- Function: a pair of these ears holds the front eye of the tilt actuator on a robot's tool carrier.
- Datum: the inside corner where the carrier's vertical back panel meets its top panel. The corner has a small bend radius.
- The eye's 10 mm pin is 104.5 mm ahead of the back panel and 31.5 mm below the top panel's underside.
- The top panel ends about 69 mm ahead of the back panel.
- The eye is 25 mm wide and sits between the two ears, whose inner faces are 30 mm apart.
- Load: the actuator's full 6,000 N, shared by both ears. It pulls forward and about 12 degrees downward; the ears swing 8 degrees each way against it.
- Outdoors, with salt spray and sand.
- Needed: 24 a year.

Two panels meet at the corner, so a plate that fills it can be welded along both. It is laser-cut from 5 mm mild steel and powder-coated with the carrier.

The pin presses on its hole with 3,000 / (10 × 5) = 60 MPa. There are 16 mm of steel from the hole's centre to the front edge. Ahead of the top panel, the ear rises past it to surround the eye.

The lower edge slopes from the eye down to the back panel, 143.5 mm below the corner, so the pull spreads along a long weld. A window with 8 mm corners lightens the middle and leaves a sloping strut some 15 mm wide. Even if that strut carried all the load, it would see 3,000 / (15 × 5) = 40 MPa.

The rear top corner is cut off by 6 mm to clear the carrier's bend. Three 11 mm holes stand in a row behind the eye.

CAD program (OpenSCAD, mm):

```openscad
// Carrier ear. x points forward and y up; the inside corner of the carrier's panels lies at x = -44.5, y = 409.5.

$fn = 96;
eps = 0.01;

FORK_T = 5;
EYE_PIN = 10;
EAR_AT = [60, 378];
CARRIER_T = 2.5;
CARRIER_BACK = -47;
CARRIER_LOW = 236;
CARRIER_TOP = 412;
EAR_HOLE = 11;
EAR_HOLES = [[32, 343], [32, 368], [32, 393]];
EAR_WINDOW = [[-30, 297], [15, 332], [15, 394], [-30, 394]];  // lightens the ear, under the carrier's top
EAR_WINDOW_R = 8;

function unit(v) = v / norm(v);

// The points of an arc of radius r that rounds corner p between its neighbours a and b.
function rounded(a, p, b, r) =
    let (
        u = unit(a - p),
        v = unit(b - p),
        half = acos(u * v) / 2,
        centre = p + unit(u + v) * r / sin(half),
        from = p + u * r / tan(half) - centre,
        start = atan2(from[1], from[0]),
        sweep = -sign(cross(u, v)) * (180 - 2 * half),
        n = ceil($fn * abs(sweep) / 360)
    )
    [for (i = [0:n]) centre + r * [cos(start + sweep * i / n), sin(start + sweep * i / n)]];

// A polygon with rounded corners; a third number gives a corner a radius of its own.
module outline(corners, radius = 0) {
    n = len(corners);
    xy = [for (c = corners) [c[0], c[1]]];
    polygon([
        for (i = [0:n - 1])
            let (r = len(corners[i]) > 2 ? corners[i][2] : radius)
            each r > 0 ? rounded(xy[(i + n - 1) % n], xy[i], xy[(i + 1) % n], r) : [xy[i]]
    ]);
}

// Round holes through the ear.
module holes(d, centres) {
    for (c = centres)
        translate([c[0], c[1], -FORK_T / 2 - eps])
            cylinder(d = d, h = FORK_T + 2 * eps);
}

back = CARRIER_BACK + CARRIER_T;
under = CARRIER_TOP - CARRIER_T;
x = EAR_AT[0];

module ear() {
    difference() {
        linear_extrude(FORK_T, center = true)
            outline([
                [back, CARRIER_LOW + 30],
                [x + 16, EAR_AT[1] - 18, 12],
                [x + 16, CARRIER_TOP + 14, 14],
                [x - 16, CARRIER_TOP + 14, 14],
                [x - 16, under],
                [back + 6, under],
                [back, under - 6]
            ]);
        holes(EYE_PIN + 0.2, [EAR_AT]);
        holes(EAR_HOLE, EAR_HOLES);
        linear_extrude(FORK_T + 2 * eps, center = true)
            outline(EAR_WINDOW, radius = EAR_WINDOW_R);
    }
}

ear();
```
